A drone's lift motors sit at the ends of a boom under each wing, and this port half of the boom's fairing smooths the air round it. The structure inside carries all thrust. From the nose (y) and the ground (z), motors 70 mm across are centred at y 132 and 1,232, on plates 90 mm long that come out downward. Rings 31.2 mm across stand on the boom's tubes at y 310, 490, 985 and 1,055. A metal block 30 mm wide fills y 606 to 890, from z 263.5 to 295.5; the wing sits on its top. Finned coolers hang under it from y 680 to 815 and need the air stream. The tubes' middle lines leave the block at z 279 in front and z 277.5 behind, and fall 3° toward each motor. The propellers turn under the boom and draw air down past it; allow 200 Pa for its pressure. Two halves of this hand fly on each aircraft: 300 a year, outdoors.

The shell carries only air and handling loads, so it can be thin. ASA 0.8 mm thick is vacuum-formed and trimmed on a router. Splitting the boom on its upright middle plane lets each half draw sideways off a one-sided tool.

Along the tubes the outside radius is 16.5 mm, which leaves 0.1 mm for adhesive round the 31.2 mm rings. Those four rings hold the halves round and join them to the structure. At the block the half shell widens to 20 mm, clear of the metal. At the ends it swells to 41 mm, outside the motor's 35 mm radius, and closes in a dome.

Three kinds of opening are trimmed. The top is cut down to z 295.3 under the wing, so the wing bears on the block and not on the shell. Under each motor an opening about 100 mm long is for the 90 mm plate. One from y 672 to 823 leaves the coolers in the air stream.

The part in build123d (millimetres):

```python
"""Left boom shell."""

import functools
import math
from bisect import bisect
from build123d import *

BOOM_WALL = 0.8
SEAM = 0.18  # between two halves of a shell
ROOT_X, WING_END_X = 134, 1435
WING = [(ROOT_X, 933, 294, 367), (WING_END_X, 909, 305, 198)]
BOOM_X = 518
SADDLE, SADDLE_Y, SADDLE_TOP = (30, 32), (606, 890), 295.5
ARM_DROP = 3
ARM_SEAT = 38
ARM_Z = (279, 277.5)
SINK_OPENING = ((672, 823), 262.5)  # under the controllers' heat sinks
ROTOR_Y = (132, 1232)
ARM_R, POD_L = 16.5, 87
MOUNT_END = 45


def sin(angle):
    return math.sin(math.radians(angle))


def cos(angle):
    return math.cos(math.radians(angle))


def tan(angle):
    return math.tan(math.radians(angle))


def spread(a, b, count):
    return [a + (b - a) * k / (count - 1) for k in range(count)]


def through(rows, s):
    """The row at station s, on curves that pass through the given rows and never overshoot them."""
    k = min(max(bisect([r[0] for r in rows], s) - 1, 0), len(rows) - 2)
    rate = lambda i: [(v - u) / (rows[i + 1][0] - rows[i][0]) for u, v in zip(rows[i][1:], rows[i + 1][1:])]
    slope = lambda i: [2 * p * q / (p + q) if p * q > 0 else 0 for p, q in zip(rate(max(i - 1, 0)), rate(min(i, len(rows) - 2)))]
    h = rows[k + 1][0] - rows[k][0]
    t = (s - rows[k][0]) / h
    if not 0 <= t <= 1:
        return [a + t * h * p for a, p in zip(rows[k][1:], rate(k))]
    return [(1 + 2 * t) * (1 - t) ** 2 * a + t * (1 - t) ** 2 * h * p + t * t * (3 - 2 * t) * b + t * t * (t - 1) * h * q
            for a, b, p, q in zip(rows[k][1:], rows[k + 1][1:], slope(k), slope(k + 1))]


def block(x, y, z):
    return Solid.make_box(x[1] - x[0], y[1] - y[0], z[1] - z[0], Plane((x[0], y[0], z[0])))


def oval_point(y, row, turn):
    w, z0, mid, z1, n = row
    r = (abs(cos(turn)) ** n + abs(sin(turn)) ** n) ** (-1 / n)
    return Vector(w * r * cos(turn), y, mid + (z1 - mid if sin(turn) > 0 else mid - z0) * r * sin(turn))


def hull_normal(rows, y, turn):
    at = lambda s, t: oval_point(s, through(rows, s), t)
    return (at(y + 0.5, turn) - at(y - 0.5, turn)).cross(at(y, turn + 0.1) - at(y, turn - 0.1)).normalized()


def hull_point(rows, y, turn, wall=0.0):
    """A point of a hull's section at y, turn degrees from port over the top, wall below the outside."""
    normal = hull_normal(rows, y, turn)
    across = Vector(normal.X, 0, normal.Z)
    return oval_point(y, through(rows, y), turn) - across * (wall / across.length ** 2)


def oval(point):
    """A section's wire from its points by angle: an upper and a lower curve."""
    halves = []
    for start, up in ((0, 1), (180, -1)):
        points = [point(start + turn) for turn in spread(0, 180, 19)]
        ways = [Vector(0, 0, up) * (points[1] - points[0]).length, Vector(0, 0, -up) * (points[-1] - points[-2]).length]
        halves.append(Edge.make_spline(points, ways, parameters=list(range(19)), scale=False))
    return Wire(halves)


def hull_section(rows, y, wall):
    return oval(lambda turn: hull_point(rows, y, turn, wall))


def wing_at(x):
    return (x, *through(WING, x))


def arm_z(y):
    """Height of the boom's tubes, which fall from the saddle to the pods."""
    rear = y > SADDLE_Y[1] - 2 * ARM_SEAT
    return ARM_Z[rear] - (y - SADDLE_Y[1] if rear else SADDLE_Y[0] - y) * tan(ARM_DROP)


def boom_rows():
    """y, half width, belly, widest line, back, fullness: pod, arm, saddle, arm, pod."""
    arm = lambda y: (y, ARM_R, arm_z(y) - ARM_R, arm_z(y), arm_z(y) + ARM_R, 2)
    pod = ((0, 41, -32, -8, 23, 2.3), (20, 40, -31, -7, 23, 2.3), (50, 34, -27, -4, 22, 2.2), (100, 21, -20, -1, 19, 2))
    def pod_rows(y, way):
        return [(y + way * s, w, *(arm_z(y) + h + s * tan(ARM_DROP) * (s > 60) for h in hs), n) for s, w, *hs, n in pod][::way]
    saddle = [(565, 17.5, 260, 278, 297, 2.6), (600, 20, 258, 281, 312, 3.4), (640, 20, 258, 281, 314, 3.4), (860, 20, 258, 281, 314, 3.4), (896, 20, 258, 281, 308, 3.4), (930, 17.5, 258, 277, 296, 2.6)]
    return [*pod_rows(ROTOR_Y[0], 1), *map(arm, (275, 295, 505, 525)), *saddle, *map(arm, (965, 980, 1065, 1089)), *pod_rows(ROTOR_Y[1], -1)]


BOOM = boom_rows()


@functools.cache
def boom_body(wall):
    def dome(row, way, turn):
        y, w, z0, mid, z1, n = row
        droop, f = 5 * sin(turn) ** 2, cos(turn)
        shrunk = ((w - wall) * f, mid - droop - (mid - z0 - wall) * f, mid - droop, mid - droop + (z1 - mid - wall) * f, n)
        return oval(lambda t: oval_point(y + way * (POD_L - wall) * sin(turn), shrunk, t))
    turns = spread(12, 84, 7)
    return Solid.make_loft([*(dome(BOOM[0], -1, t) for t in turns[::-1]), *(hull_section(BOOM, y, wall) for y in spread(*ROTOR_Y, 56)), *(dome(BOOM[-1], 1, t) for t in turns)])


PORT_HALF = block((SEAM / 2, 200), (-50, 1900), (-50, 450))


def outline(points, r=0.0):
    face = Face(Wire.make_polygon([Vector(p) for p in points]))
    return face.fillet_2d(r, face.vertices()) if r else face


def window(x, y, r=0.0):
    return outline([(x[0], y[0]), (x[1], y[0]), (x[1], y[1]), (x[0], y[1])], r)


def prism(face, view, span):
    return Solid.extrude(view.offset(span[0]) * face, view.z_dir * (span[1] - span[0]))


def shell(solid, cuts=()):
    """A formed skin, trimmed."""
    with BuildPart() as piece:
        add(solid.cut(*cuts) if cuts else solid, clean=False)
    return piece.part


def boom_windows():
    """Seen from the side: the seat of the wing, and the openings for the motors and the heat sinks."""
    station, low = wing_at(BOOM_X - SADDLE[0]), SADDLE_TOP - 0.2
    nose = station[1] - station[3] - 2.5
    seat = outline([(nose, 340), (nose, low + 8), (nose + 4, low + 3.5), (nose + 14, low), (960, low), (960, 340)], 5)
    return [seat, *(Face(Wire.make_ellipse(MOUNT_END + 9, 17, Plane((y, arm_z(y) - 33, 0)))) for y in ROTOR_Y), window(SINK_OPENING[0], (240, SINK_OPENING[1]), 5)]


@functools.cache
def make_left_boom_shell():
    return shell(boom_body(0).cut(boom_body(BOOM_WALL)) & PORT_HALF, [prism(f, Plane.YZ, (-5, 60)) for f in boom_windows()])


result = make_left_boom_shell()
```
